- Makes an indexing table sequence itself: it moves with the lock and opens ball checks near the ends of the stroke.
- Datum: top of the yoke that carries it, table locked, z up. The yoke is 5 mm thick with a 4.5 mm hole, and goes down 6 mm to unlock.
- Housing bore: 6 mm, z 0.7 to 33. Air must not escape downward.
- 3 mm balls sit in 3.6 mm side holes, at z 13 beside both rods and at z 23.5 beside one. A check is open when its ball's centre is 4.49 mm from the rod's axis, and shut 0.95 mm further in.
- The z 13 checks open only in about the last 1.5 mm of locking, the z 23.5 check only in the last 1.5 mm of unlocking.
- Air must pass along the rod between z 13 and 23.5.
- At 7 bar: 20 N down on the rod, 7 N from each ball.
- 1,200 a year, one kind for both places. Oil-free air.

A spool would drag its seals across the ports. Here the rod only pushes balls, and its one O-ring stays below the holes. The ring's groove is centred at z 9.3 and falls to 3.3, always inside the bore.

A waist of 3.8 mm lies between two lands of 5.97 mm. In the waist a ball can move in by 1.08 mm, more than the 0.95 mm it needs, so its check shuts fully. The waist is also the air's way between the side holes.

The lower land ends at z 13, level with the lower ball when locked. The upper one starts at z 29.5 and comes level with the upper ball after 6 mm. The 45° ramps at both ends of the waist lift the balls over about 1.5 mm.

A 4 mm tail passes through the yoke and takes a clip below. It has 0.25 mm of room all round, so the rod follows its own bore. Balls rub on the ramps without oil, so I turn it from 100Cr6, harden it to 60 HRC and grind it.

The part in OpenSCAD (millimetres):

```openscad
// Valve rod. The ramps at the ends of its waist lift the checks; its O-ring passes no port.

$fn = 96;

EDGE = 0.5;
STEM_GROOVE = [4.3, 1.3];
LOCK_STROKE = 6;
YOKE_TOP = 21;
YOKE_T = 5;
YOKE_FLOAT = 0.2;
ROD_D = 5.97;
WAIST_D = 3.8;
ROD_HEAD_L = 2.5;
ROD_RING_Z = 30.3;
ROD_TAIL_D = 4;
ROD_TAIL_L = 7.5;
ROD_TAIL_GROOVE = [3.2, 0.65];  // DIN 6799, 3.2
CHECK_A_Z = 44.5;
CHECK_X_Z = 34;
eps = 0.01;

CLIP_Z = -YOKE_T - YOKE_FLOAT;
RAMP = (ROD_D - WAIST_D) / 2;
LAND_TOP = CHECK_X_Z - YOKE_TOP;
HEAD_LOW = CHECK_A_Z + LOCK_STROKE - YOKE_TOP;
ROD_L = HEAD_LOW + ROD_HEAD_L;
ROD_TAIL = [[ROD_TAIL_D - 0.6, -ROD_TAIL_L], [ROD_TAIL_D, 0.3 - ROD_TAIL_L], [ROD_TAIL_D, 0], [ROD_D, 0]];
ROD_WAIST = [[ROD_D, LAND_TOP], [WAIST_D, LAND_TOP + RAMP], [WAIST_D, HEAD_LOW - RAMP], [ROD_D, HEAD_LOW]];
ROD_HEAD = [[ROD_D, ROD_L - EDGE], [ROD_D - 2 * EDGE, ROD_L]];

// Half section of a round piece from [diameter, z] corners.
module section(profile) {
    polygon([for (p = profile) [p[0] / 2, p[1]]]);
}

// Half section of a groove, open at its outer diameter.
module band(inner, outer, z, width) {
    translate([inner / 2, z])
        square([(outer - inner) / 2 + eps, width]);
}

rotate_extrude()
    difference() {
        section(concat([[0, -ROD_TAIL_L]], ROD_TAIL, ROD_WAIST, ROD_HEAD, [[0, ROD_L]]));
        band(ROD_TAIL_GROOVE[0], ROD_TAIL_D, CLIP_Z - ROD_TAIL_GROOVE[1], ROD_TAIL_GROOVE[1]);
        band(STEM_GROOVE[0], ROD_D, ROD_RING_Z - YOKE_TOP - STEM_GROOVE[1] / 2, STEM_GROOVE[1]);
    }
```
